The inlet side of a turbine's spiral case rests in a saddle of steel plates. The saddle needs a foot. Datum: the case's middle, x along the shaft, y toward the penstock, in mm.

- The saddle's 12 mm walls form a box on top of the foot: x ±292, y 643 to 907.
- Below lies a flat ground packer, on a seat that spans x ±400, y 620 to 930.
- Four M30 screws with 56 mm washers hold the foot, at (±348, 700) and (±348, 850).
- The case is shifted by about 1 mm until it is centred on the runner. Two 16 mm dowels at (±368, 775) then fix it.
- Load: 20 kN for the full case, an estimate, and 5 kN up or down from the water's torque.
- The underside must be flat after the saddle is attached.
- Damp house, up to 40 °C. 30 a year.

The foot has to turn a thin-walled saddle into a flat face that can be screwed down and shifted. I cut it from thicker S235 plate, weld the saddle on, and only then face it to 25 mm and drill it. Welding would pull a finished face out of flat.

At 790 × 300 mm it stays inside the seat. It stands out beside the saddle, so that the screws are reached from above: 28 mm remain between washer and wall.

If the torque lifted the foot with no weight on it, each side would bend with 2.5 kN × 56 mm = 140 N m. Across 300 × 25 mm that is 4.5 MPa.

The screw holes are 33 mm, which lets the case move 1.5 mm each way while it is centred. The 16 mm dowel holes are reamed after that, at erection, and keep the place if the case is ever taken off. The foot is painted with the case.

The model, in build123d:

```python
"""Far foot."""

from build123d import *

FOOT_T = 25
FAR_FOOT = (-395, 395, 625, 925)
FAR_BOLTS = [(x, y) for x in (-348, 348) for y in (700, 850)]
FAR_DOWELS = [(x, 775) for x in (-368, 368)]
CLEAR = {3: 3.4, 4: 4.5, 5: 5.5, 6: 6.6, 8: 9, 10: 11, 12: 13.5, 16: 17.5, 20: 22, 24: 26, 30: 33}
DOWN = (Align.CENTER, Align.CENTER, Align.MAX)
CUT = Mode.SUBTRACT


def level(points, z):
    return [Pos(x, y, z) for x, y in points]


def rectangle(x0, x1, y0, y1, r=0):
    return [(x0, y0, r), (x1, y0, r), (x1, y1, r), (x0, y1, r)]


def outline(corners):
    """A sketch through corners (x, y) or (x, y, radius)."""
    with BuildSketch(mode=Mode.PRIVATE) as sketch:
        Polygon(*(corner[:2] for corner in corners), align=None)
        for x, y, r in (corner for corner in corners if corner[2:] and corner[2]):
            fillet(sketch.vertices().sort_by_distance((x, y, 0))[0], r)
    return sketch.sketch


def prism(shape, z0, z1, at=(Pos(),), mode=Mode.ADD):
    sketch = outline(shape) if isinstance(shape, list) else shape
    solid = extrude(Pos(0, 0, z0) * sketch, z1 - z0, dir=(0, 0, 1), mode=Mode.PRIVATE)
    with Locations(*at):
        add(solid, mode=mode)


def drill(d, depth, at):
    with Locations(*at):
        Cylinder(d / 2, depth, align=DOWN, mode=CUT)


shape = rectangle(*FAR_FOOT)
t = FOOT_T
holes = [(CLEAR[30], FAR_BOLTS), (16, FAR_DOWELS)]
windows = ()

with BuildPart() as part:
    prism(shape, 0, t)
    for window in windows:
        prism(window, 0, t, mode=CUT)
    for d, points in holes:
        drill(d, t, level(points, t))

result = part.part
```
